A sliding boom must not run out through its carriage, so its tail end needs a stop that carries a rubber buffer with an M6 x 10 stud and 20 mm diameter. Taking the middle of the boom's underside as datum, the end face has M6 threads at 24 mm to each side and 6 up, the buffer's axis must lie 11 below, and a round socket of 19 mm diameter is centred 24 above. The drive can push the buffer away from the boom's end with 480 N; the stop has to come off with hand tools whenever the boom is drawn out for carrying. Yearly need: 300.

A flat block does this, milled from 10 mm 6061 bar. Its thickness gives the buffer's 10 mm stud a full thread.

It is 66 wide and 35 high. The lower edge lies 22 mm below the boom, so the whole 20 mm buffer has a face behind it. The upper edge lies 13 above the underside and leaves 1.5 mm to the socket.

Two 6.6 mm holes match the boom's lower threads, and removing two screws frees the stop. The push acts 17 mm below them. Across the holes the section is 52.8 x 10 mm, so the bending stress is 480 x 17/880 = 9 N/mm². The stop tends to pivot on its upper edge, 7 mm above the screws and 24 above the buffer's axis, which pulls each screw with 480 x 24/7/2 = 820 N. An M6 bears that easily.

The model, in build123d:

```python
"""Tail stop. Comes off with two screws, to let the boom out for carrying.

z = 0 is its lower edge, 22 below the boom's underside; x = 0 is its face toward the boom.
"""

from typing import NamedTuple
from build123d import *

SHAFT_D = 10
SHAFT_SUNK = 2
PLATE_T = 10
BOOM_W = 60
BOOM_H = 50
BOOM_PORT_IN = 6
BOOM_GAUGE = BOOM_W - 2 * SHAFT_SUNK
CHIN = 22  # the stop reaches this far below the boom, for its buffer
TAIL_STOP_H = CHIN + 13
X = Vector(1, 0, 0)
DOWN = (Align.CENTER, Align.CENTER, Align.MAX)
CUT = Mode.SUBTRACT
PITCH = {3: 0.5, 4: 0.7, 5: 0.8, 6: 1, 8: 1.25, 10: 1}  # coarse, but M10 fine
CLEAR = {3: 3.4, 4: 4.5, 5: 5.5, 6: 6.6, 8: 9}
SINK = {4: 9.2, 6: 13.6}  # ISO 10642 heads, 0.1 below the face
LEAD_IN = 0.4  # chamfer of fitted bores and slots


class Holes(NamedTuple):
    """Equal holes that start at points on a face whose outward normal is `out`."""

    at: list
    out: Vector
    d: float
    depth: float
    kind: str = "drill"  # or tap, ream, bore
    blind: bool = False
    sink: float = 0
    counterbore: tuple = ()
    fine: float = 0

    @property
    def pitch(self):
        return self.fine or PITCH[self.d]

    @property
    def drilled(self):
        """How deep the drill goes: a blind thread has room for the tap's lead."""
        return self.depth + (2.5 * self.pitch if self.kind == "tap" and self.blind else 0)

    @property
    def drill_d(self):
        return core(self.d, self.fine) if self.kind == "tap" else self.d - 0.2 if self.kind == "ream" else self.d

    @property
    def mouth(self):
        """The countersink, or the lead-in of a fitted bore."""
        return self.sink or (self.d + 2 * LEAD_IN if self.kind in ("ream", "bore") else 0)

    def seats(self, lift=0.0):
        """A place at each hole, `lift` above the face, with z pointing out."""
        return [Plane(Vector(p) + self.out * lift, z_dir=self.out).location for p in self.at]


def row(count, pitch):
    """Evenly spaced about 0."""
    return [(k - (count - 1) / 2) * pitch for k in range(count)]


def corners(across, along, about=(0, 0)):
    return [(about[0] + x, about[1] + y) for x in row(2, across) for y in row(2, along)]


BOOM_PORTS = corners(BOOM_W - 2 * BOOM_PORT_IN, BOOM_H - 2 * BOOM_PORT_IN, (0, BOOM_H / 2))
BACK_BOOM_HOLES = Holes([(PLATE_T, y, CHIN + z) for y, z in BOOM_PORTS], X, CLEAR[6], PLATE_T, sink=SINK[6])
TAIL_STOP_HOLES = Holes(BACK_BOOM_HOLES.at[::2], X, CLEAR[6], PLATE_T)
BUFFER_TAP = Holes([(PLATE_T, 0, CHIN / 2)], X, 6, PLATE_T, "tap")


def drill(*patterns):
    """Cuts holes into the piece that is being built."""
    for holes in patterns:
        with Locations(*holes.seats()):
            Cylinder(holes.d / 2, holes.depth, align=DOWN, mode=CUT)
            if holes.drilled > holes.depth:
                Cylinder(holes.drill_d / 2, holes.drilled, align=DOWN, mode=CUT)
            if holes.mouth:
                Cone(holes.d / 2, holes.mouth / 2, (holes.mouth - holes.d) / 2, align=DOWN, mode=CUT)
            if holes.counterbore:
                Cylinder(holes.counterbore[0] / 2, holes.counterbore[1], align=DOWN, mode=CUT)


def core(thread, fine=0):
    """The tap drill."""
    return round(thread - (fine or PITCH[thread]) + 0.01, 1)


def tail_stop_outline():
    with BuildSketch() as outline:
        RectangleRounded(BOOM_GAUGE + SHAFT_D, TAIL_STOP_H, 3, align=(Align.CENTER, Align.MIN))
    return outline.sketch


with BuildPart() as stop:
    extrude(Plane.YZ * tail_stop_outline(), PLATE_T)
    drill(TAIL_STOP_HOLES, BUFFER_TAP)

result = stop.part
```
